A robot's carriage carries its payload along a fixed cover that runs through it. Datum: carriage centre x 0, y 0; robot's base z 0; mm.
- 1,500 a year; top below z 95.
- Fixture on top: M6 at x ±64.5, M5 at x ±36, 6 mm dowels at x 0, all y ±57.
- Four guide blocks, 34 wide, at x ±41, y ±44, tops z 50, M4 threads on 26 squares. The +y blocks' outer faces align it.
- Nut bracket, 48 wide, x −57 to −25, top z 62: M5 at x −39.5/−30, 4 mm dowels at x −51, y ±18.
- It passes over walls at y 65–68, z 57, and a block within y ±24, z 60.
- Cover: 2 thick, top z 76 to y ±36.5, falling to 69.5 at ±61.5; ribs at y ±41–47 down to z 60.5; may sag 3.
- Load 540 N, 159 off centre.

The cover has to pass through, so the carriage is a closed tube: a hollow 6063-T6 extrusion, sawn to 145 mm, which leaves 8 mm beyond the outer fixture threads. The opening clears the cover by 2 mm above and 3 mm below, with deeper ways for its ribs.

Beside the opening each wall is 4.5 mm thick. The offset load puts 270 + 86 / 0.114 = 1,024 N on one land, 8.75 mm from the wall's middle; I estimate 33 MPa, to be tested.

The guide blocks are screwed down from above through 8 mm access holes, which take the 7 mm heads. A lip 4 mm high bears on the +y blocks; the other side has 0.3 mm more room, so it cannot bind. Seats, lips and bracket dowel holes are cut in one clamping.

Fixture threads open into the cover's way, so bolts may reach 9 mm at most. Fixture dowel holes are blind. Each side has two M3 holes.

The model, in build123d:

```python
"""Slider."""

from build123d import *

def both_sides(half):
    """A symmetric outline from its right half, listed from the bottom up."""
    return [*half, *mirrored(half)]


def mirrored(corners):
    return [(-y, z, r) for y, z, r in reversed(corners)]


def four(a, b):
    return [(i * a, j * b) for i in (-1, 1) for j in (-1, 1)]


SIDES = (-1, 1)
PITCH = {2.5: 0.45, 3: 0.5, 4: 0.7, 5: 0.8, 6: 1, 12: 1}
TAP_DRILL = {3: 2.5, 4: 3.3, 5: 4.2, 6: 5, 12: 11}
CLEAR = {2.5: 2.7, 3: 3.4, 4: 4.5, 5: 5.5, 6: 6.6}
RUN_OUT = 2  # pitches of core hole under a blind thread
MOUTH, LEAD_IN = 0.3, 0.5  # chamfers on small holes and on seats
DOWEL_PRESS = 3.98
WIDTH = 136
HEIGHT = 83
HALF = WIDTH / 2
STOCK = 0.5
RAIL_Y = 44
RAIL_Z = 26
GUIDE_W = 34
GUIDE_H = 24
GUIDE_HOLES = four(13, 13)
GUIDES = four(41, RAIL_Y)
FRAME_H = 57
FRAME_WALL = 3
RAIL_PLAY = 0.3
LOCATING_D = 6
COVER_T = 2
COVER_Z = 76
CROWN_Y = 36.5
COVER_EDGE_Y, COVER_EDGE_Z = 61.5, 69.5
COVER_SEAT_Z = COVER_Z - COVER_T
RIB_Y = 44
RIB_Z = 60.5
RIB_FOOT_W = 6
FLANK = (COVER_Z - COVER_EDGE_Z) / (COVER_EDGE_Y - CROWN_Y)
SLIDER_L, SLIDER_GAP, SKIRT_GAP = 145, 2, 1.5
SLIDER_SEAT_Z, SKIRT_Z = RAIL_Z + GUIDE_H, FRAME_H + SKIRT_GAP
BRIDGE_Z, FLUTE_Z, LEDGE_Z, LEDGE_BLEND = 82, 81.2, 80, 2.5
LAND_Y0, LAND_Y1 = 49, 66.5
FLUTE_Y, FLUTE_W, FLUTE_FLANK = 37, 7, 1.2
TUNNEL_Y, TUNNEL_Z, TUNNEL_SEAT_W, KEEL_Y = 25.5, 62, 49, HALF - FRAME_WALL - SKIRT_GAP  # the motor block passes under here
LIP_Y, LIP_Z = RAIL_Y + GUIDE_W / 2, SLIDER_SEAT_Z - 4  # the +y lip bears on both master blocks' datum faces, the other has RAIL_PLAY
SAG_ROOM = 3  # under the cover, for its sag and bow
DECK_Z, WING_Z = COVER_SEAT_Z - SAG_ROOM, COVER_EDGE_Z - COVER_T - SAG_ROOM
RIB_WAY_Z, RIB_WAY_Y = RIB_Z - SAG_ROOM, [RIB_Y + s * (RIB_FOOT_W / 2 + SAG_ROOM) for s in SIDES]


def flute(y):
    """A shallow groove along the bridge, from +y to -y."""
    edge, foot = FLUTE_W / 2, FLUTE_W / 2 - FLUTE_FLANK
    return [(y + edge, BRIDGE_Z, 0.5), (y + foot, FLUTE_Z, 0.5), (y - foot, FLUTE_Z, 0.5), (y - edge, BRIDGE_Z, 0.5)]


SLIDER_OUTLINE = both_sides([
    (TUNNEL_Y, TUNNEL_Z - STOCK, 0.8), (TUNNEL_Y, SLIDER_SEAT_Z - STOCK, 1), (LIP_Y - STOCK, SLIDER_SEAT_Z - STOCK, 0.5),
    (LIP_Y - STOCK, LIP_Z - STOCK, 0.5), (KEEL_Y, LIP_Z - STOCK, 0.5), (KEEL_Y, SKIRT_Z, 1),
    (HALF, SKIRT_Z, 0.5), (HALF, LEDGE_Z - LEDGE_BLEND, 3), (LAND_Y1, LEDGE_Z, 0.5), (LAND_Y1, HEIGHT + STOCK, 1), (LAND_Y0, HEIGHT + STOCK, 0.5),
    (LAND_Y0 - 2, BRIDGE_Z, 0.5), *flute(FLUTE_Y), *flute(0)[:2]])
SLIDER_VOID = both_sides([
    (RIB_WAY_Y[0], DECK_Z, 2), (RIB_WAY_Y[0], RIB_WAY_Z, 2), (RIB_WAY_Y[1], RIB_WAY_Z, 2), (RIB_WAY_Y[1], WING_Z, 1),
    (COVER_EDGE_Y + SLIDER_GAP, WING_Z, 1), (COVER_EDGE_Y + SLIDER_GAP, COVER_EDGE_Z + SLIDER_GAP * (1 - FLANK), 1.5), (CROWN_Y, COVER_Z + SLIDER_GAP, 4)])
GUIDE_WAY = [(y - RAIL_PLAY * (y < 0), z, r) for y, z, r in both_sides([(LIP_Y + LEAD_IN, LIP_Z, 0), (LIP_Y, LIP_Z + LEAD_IN, 0), (LIP_Y, SLIDER_SEAT_Z, 0)])]
GUIDE_SCREWS = [(x + u, y + v) for x, y in GUIDES for u, v in GUIDE_HOLES]
ACCESS_D, GUIDE_SCREW_Z = 8, SLIDER_SEAT_Z + 7
TABLE_Y = 57
TABLE_THREADS, TABLE_DOWELS = {6: four(64.5, TABLE_Y), 5: four(36, TABLE_Y)}, [(0, s * TABLE_Y) for s in SIDES]  # M6, M5 and 6 H7
TABLE_DRILL = 12  # the threads open into the cover's way: they are rated for bolts that reach 9 deep
TABLE_DOWEL_DEPTH = 7  # blind, so that no pin drops on the cover
SIDE_HOLE_X, SIDE_HOLE_Z, SIDE_THREAD = 26, 61.5, 5
NUT_X = -57  # the nut bracket's -x face, from the slider's centre
BRACKET_SCREWS = [(x, s * 18) for x in (17.5, 27) for s in SIDES]  # from the nut bracket's -x face
BRACKET_DOWELS = [(6, s * 18) for s in SIDES]
DOWN = (Align.CENTER, Align.CENTER, Align.MAX)
CUT = Mode.SUBTRACT
TO_FLOOR = (180, 0, 0)


def outline(corners):
    with BuildSketch() as shape:
        Polygon(*[c[:2] for c in corners], align=None)
        for radius in {c[2] for c in corners} - {0}:
            fillet([shape.vertices().sort_by_distance((u, v, 0))[0] for u, v, r in corners if r == radius], radius)
    return shape.sketch


def from_above(points, z):
    return Locations(*[(x, y, z) for x, y in points])


def from_below(points, z):
    return Locations(*[Location((x, y, z), TO_FLOOR) for x, y in points])


def drill(d, depth, chamfer_by=0):
    """A hole at each active location."""
    Cylinder(d / 2, depth, align=DOWN, mode=CUT)
    if chamfer_by:
        Cone(d / 2, d / 2 + chamfer_by, chamfer_by, align=DOWN, mode=CUT)


def tap_blind(d, depth):
    drill(d, depth, MOUTH)
    drill(TAP_DRILL[d], depth + RUN_OUT * PITCH[d])


def shifted(points, dx):
    return [(x + dx, y) for x, y in points]


with BuildPart() as slider:
    with BuildSketch(Plane.YZ):
        add(outline(SLIDER_OUTLINE))
        add(outline(SLIDER_VOID), mode=CUT)
    extrude(amount=SLIDER_L / 2, both=True)
    # machined lands, lips, block seats and bracket seat
    split(bisect_by=Plane.XY.offset(HEIGHT), keep=Keep.BOTTOM)
    split(bisect_by=Plane.XY.offset(LIP_Z), keep=Keep.TOP)
    with BuildSketch(Plane.YZ):
        add(outline(GUIDE_WAY))
    extrude(amount=SLIDER_L / 2, both=True, mode=CUT)
    with Locations((0, 0, TUNNEL_Z)):
        Box(SLIDER_L, TUNNEL_SEAT_W, STOCK, align=DOWN, mode=CUT)
    with from_above(GUIDE_SCREWS, HEIGHT):
        drill(ACCESS_D, HEIGHT - GUIDE_SCREW_Z)
        drill(CLEAR[4], HEIGHT - SLIDER_SEAT_Z)
    for d, places in TABLE_THREADS.items():
        with from_above(places, HEIGHT):
            drill(d, TABLE_DRILL, MOUTH)
    with from_above(TABLE_DOWELS, HEIGHT):
        drill(LOCATING_D, TABLE_DOWEL_DEPTH, MOUTH)
        drill(LOCATING_D - 0.2, TABLE_DOWEL_DEPTH + 1)
    with from_below(shifted(BRACKET_SCREWS, NUT_X), TUNNEL_Z):
        drill(5, DECK_Z - TUNNEL_Z, MOUTH)
    with from_below(shifted(BRACKET_DOWELS, NUT_X), TUNNEL_Z):
        drill(DOWEL_PRESS, DECK_Z - TUNNEL_Z, MOUTH)
    with Locations(*[Location((x, s * HALF, SIDE_HOLE_Z), (-s * 90, 0, 0)) for x, s in four(SIDE_HOLE_X, 1)]):
        tap_blind(3, SIDE_THREAD)

result = slider.part
```
